A drone's motor housing is open below. This part closes it, carries the speed controller inside and holds a light spray pipe outside.

Datum: rotor axis; x points outwards along the arm.
- Housing: 92 mm across, with M3 threads on a 40.5 mm radius at 45, 135, 225 and 315 degrees.
- Controller: 50 × 44 mm, centred at x = 3 mm, on 0.5 mm thermal tape of 46 × 25 mm. Its heat must leave through this part.
- Pipe socket below: 38 mm flange, 3 mm thick, with M3 clearance holes at (0, ±15.2). Its screws go in from below, M3 × 6, and must not touch the controller.
- Lamp below, with a 9.8 mm peg at x = -32 mm.
- Condensation must be able to run out.
- Spray from outside. 1,800 a year.

Heat decides the material: the controller lies flat on this plate, so it is aluminium, 5052-H32, which also resists spray well. A flat disc suits laser cutting; it is then tumbled and anodised.

It is 90 mm across, 1 mm inside the housing's edge all round. The thickness of 3 mm follows from the pipe's screws. They pass a 3 mm flange and have 3 mm of thread left, so they end flush with the inner face, and the tape keeps the controller 0.5 mm above them. That gives six turns of M3, enough for a light pipe, and needs no nuts under the controller.

Four 3.4 mm holes take the housing's screws. A 10 mm hole holds the lamp's peg. Another 3.4 mm hole at x = 38 mm, beyond the controller, drains the housing.

CAD program (build123d, mm):

```python
"""Base cover."""

from math import cos, radians, sin
from build123d import *

CLEAR = {3: 3.4, 4: 4.5, 5: 5.5, 6: 6.6}
COVER_D, COVER_T, COVER_HOLE_R, LAMP_X, LAMP_PEG, COVER_DRAIN = 90, 3, 40.5, -32, 10, (38, 0)
COVER_HOLES = [(COVER_HOLE_R * cos(radians(a)), COVER_HOLE_R * sin(radians(a))) for a in (45, 135, 225, 315)]
ROD_HOLES = [(0, -15.2), (0, 15.2)]

with BuildPart() as cover:
    with BuildSketch():
        Circle(COVER_D / 2)
        with Locations(*COVER_HOLES, COVER_DRAIN):
            Circle(CLEAR[3] / 2, mode=Mode.SUBTRACT)
        with Locations(*ROD_HOLES):
            Circle(3 / 2, mode=Mode.SUBTRACT)
        with Locations((LAMP_X, 0)):
            Circle(LAMP_PEG / 2, mode=Mode.SUBTRACT)
    extrude(amount=COVER_T)

result = cover.part
```
